We need an end bracket for the safety light curtains of a press brake. There are four bars with a bracket at each end, so 1,200 a year.

A bar is 35 mm square and weighs up to 1.45 kg. Its axis and its end face are the datum. The end face has two M4 threads, 11 mm from the axis toward the mounting surface and 14 apart. That surface is parallel to the bar and 55 from its axis. It has one M5 thread, 14 beyond the bar's end. An M12 plug comes out of the lower end face, 6 mm from the axis on the other side.

The front bars ride on doors that get slammed, and must keep their aim. All screws go in with ordinary hexagon keys.

A small angle does the job: one leg lies on the bar's end, the other on the mounting surface. It is 2 mm DC01, laser-cut and folded once. Two brackets share 1.45 kg, so even a slammed door loads them lightly.

The end leg starts 5 mm from the bar's axis. That leaves 11 mm to the plug's centre, so the same bracket fits both ends. Its width is 26, inside the 35 mm bar. Two 4.5 holes take the M4 screws, and having two keeps the bar from turning out of aim.

The other leg's outer face lies 55 from the axis and stands 22 high in all. Its 5.5 hole is 14 up, which puts the M5 screw's head well clear of the bend. The inside bend radius is 2, one thickness.

CAD program (CadQuery, mm):

```python
"""Curtain bracket."""

import cadquery as cq

CLEAR = {4: 4.5, 5: 5.5}
CURTAIN_OFF = 55
CURTAIN_T = 2

t, half = CURTAIN_T, 13
root = CURTAIN_OFF - 2 * t  # every bend has an inside radius of one thickness
leg = 18

bracket = (
    cq.Workplane("XZ")
    .moveTo(5, 0)
    .lineTo(root, 0)
    .tangentArcPoint((CURTAIN_OFF, 2 * t), relative=False)
    .lineTo(CURTAIN_OFF, 2 * t + leg)
    .lineTo(CURTAIN_OFF - t, 2 * t + leg)
    .lineTo(CURTAIN_OFF - t, 2 * t)
    .tangentArcPoint((root, t), relative=False)
    .lineTo(5, t)
    .close()
    .extrude(half, both=True)
)

end_holes = cq.Workplane("XY").pushPoints([(11, -7), (11, 7)]).circle(CLEAR[4] / 2).extrude(t)
curtain_hole = cq.Workplane("YZ", origin=(CURTAIN_OFF - t, 0, 14)).circle(CLEAR[5] / 2).extrude(t)

result = bracket.cut(end_holes).cut(curtain_hole)
```
